Design the long collar that pushes the used tip off a pipette. Heights are from the end of the tip cone, on its axis, in mm.

At the top it screws onto a ring with an M18 × 0.75 male thread, 5.5 long, below a flange at z 117. The handle's foot covers it from z 112 up, with a Ø21.4 bore. Inside stands the fixed piston cover: Ø4 at z 12, Ø7 at 51, Ø10.6 at 80 and Ø15.2 at 95, with a Ø15 spring above that.

The seated tip's rim is at z 4.9, Ø5 outside and Ø3.4 inside, on a cone that widens to about Ø3.7 at z 8. The collar must clear the rim at rest, then travel 5 down and push with about 9 N. With the tip on, the pipette goes into 13 mm bore tubes, up to z 54.

Users unscrew it by hand and wipe it with ethanol. 20,000 a year.

The collar follows the piston cover closely, because the tube allows only 13 mm. It is Ø6.4 at the end and about Ø10.4 at z 54, then flares to fit under the handle. The wall grows from 1.1 at the end to about 1.7 just below the thread.

Polypropylene takes ethanol and is light. It is moulded in a one-piece cavity, so no seam runs down the outside. The inside widens steadily upward, which lets the core out. The collar is round all over and would turn with an unscrewing core, so the core stands still and only a threaded sleeve round its top unscrews, to free the M18 × 0.75 thread. Meanwhile the collar is held by its shrinkage onto the 104.5 mm of core below the thread. The gate is on the top rim, where the handle hides it.

The end sits at z 6.5, leaving 1.6 above the tip's rim, so 3.4 of the 5 mm travel push the tip. Its bore is Ø4.2: clear of the cone, yet small enough to overlap the Ø5 rim by 0.4 all round. That ring is 5.8 mm², so 9 N makes about 1.6 MPa.

The model, in FreeCAD:

```python
"""Ejector collar."""

import FreeCAD as App
import Part
from FreeCAD import Vector

FOOT = 112
RING_Z = 5
RING_D = 18
COLLAR_Z, COLLAR_TOP, COLLAR_BORE = 6.5, FOOT + RING_Z, 4.2
COLLAR = [(3.2, COLLAR_Z), (4.2, 27), (5.05, 50), (5.8, 65), (7.2, 78), (8.9, 90), (10, 100), (10.25, 108)]  # radius, z
COLLAR_INSIDE = [(COLLAR_BORE / 2, COLLAR_Z), (3.05, 27), (3.85, 50), (4.55, 65), (5.9, 78), (7.6, 90), (8.45, 100), (8.6, FOOT - 1)]


def spline(points, start, end):
    curve = Part.BSplineCurve()
    curve.interpolate(
        Points=[Vector(r, 0, z) for r, z in points],
        InitialTangent=Vector(start[0], 0, start[1]),
        FinalTangent=Vector(end[0], 0, end[1]),
    )
    return curve.toShape()


thread = COLLAR_INSIDE[-1][1]
outside = spline(COLLAR, (0.05, 1), (0.01, 1))
inside = spline(COLLAR_INSIDE, (0.05, 1), (0.012, 1))
ring = Part.makePolygon([
    Vector(r, 0, z)
    for r, z in [COLLAR[-1], (COLLAR[-1][0] + 0.09, COLLAR_TOP), (RING_D / 2, COLLAR_TOP), (RING_D / 2, thread), COLLAR_INSIDE[-1]]
])  # M18 x 0.75
bottom = Part.makeLine(Vector(COLLAR_INSIDE[0][0], 0, COLLAR_Z), Vector(COLLAR[0][0], 0, COLLAR_Z))

profile = Part.Face(Part.Wire([outside] + ring.Edges + [inside, bottom]))
collar = profile.revolve(Vector(0, 0, 0), Vector(0, 0, 1), 360)

result = collar
Part.show(result)
```
